When the vacuum pump stops, a flat PEEK disc, 96 mm across, rises and must seal the suction line. We need the soft ring that it closes on.

The ring hangs in a recess that opens downward in the valve's steel body. From the mouth of the recess, our datum, it is 100 mm across and 4 mm deep. The upper 2 mm widen to a 101.6 mm groove. Above the recess the gas passage is 86 mm, and it should stay that wide.

The open disc's face lies 21.5 mm below the datum, and must land after 20 mm of travel. Shut, it has atmospheric pressure below and vacuum above.

The ring must go in by hand without tools or loose pieces, since the rotors turn underneath. It meets solvent and water vapour. One per pump makes 50 a year.

The seat has to seal, resist solvents and hold itself in upside down. PTFE does all three: it is soft, inert, and gives enough to snap into place. At 50 a year it is turned from tube, with no mould.

The ring is 100 mm outside, 86 mm inside and 4 mm thick, so it fills the recess and leaves the passage clear. A barb round its upper half measures 101.2 mm. It squeezes by 1.2% to pass the 100 mm mouth, then springs into the groove.

A lip stands 1.5 mm below the datum, which stops the disc after 21.5 - 1.5 = 20 mm. It is 2 mm wide, so the contact is narrow and well loaded. Atmospheric pressure gives 0.1013 MPa x π x 44² = 616 N on 553 mm², or 1.1 MPa. The same force presses the ring against the recess floor and closes the leak path behind it.

The part in OpenSCAD (millimetres):

```openscad
// Check seat. The lip stands below z = 0; the barb snaps into the body's groove, and the disc presses the ring tight on its floor.

$fn = 360;

EDGE = 0.5;
CHECK_SEAT_D = 86;
SOFT_SEAT_D = 100;
SOFT_SEAT_T = 4;
SOFT_SEAT_LIP = [2, 1.5];   // wide and high
SOFT_SEAT_BARB = [2, 0.6];  // wide and high

bore = CHECK_SEAT_D / 2;
r = SOFT_SEAT_D / 2;
lip_w = SOFT_SEAT_LIP[0];
lip_h = SOFT_SEAT_LIP[1];
barb_w = SOFT_SEAT_BARB[0];
barb_h = SOFT_SEAT_BARB[1];
catch = SOFT_SEAT_T - barb_w;

// A profile in r and z, revolved about z.
module turned(corners) {
    rotate_extrude()
        polygon(corners);
}

module seat() {
    turned([
        [bore, -lip_h],
        [bore + lip_w, -lip_h],
        [bore + lip_w + lip_h, 0],
        [r, 0],
        [r, catch],
        [r + barb_h, catch],
        [r + barb_h, catch + EDGE],
        [r, SOFT_SEAT_T],
        [bore, SOFT_SEAT_T]
    ]);
}

seat();
```
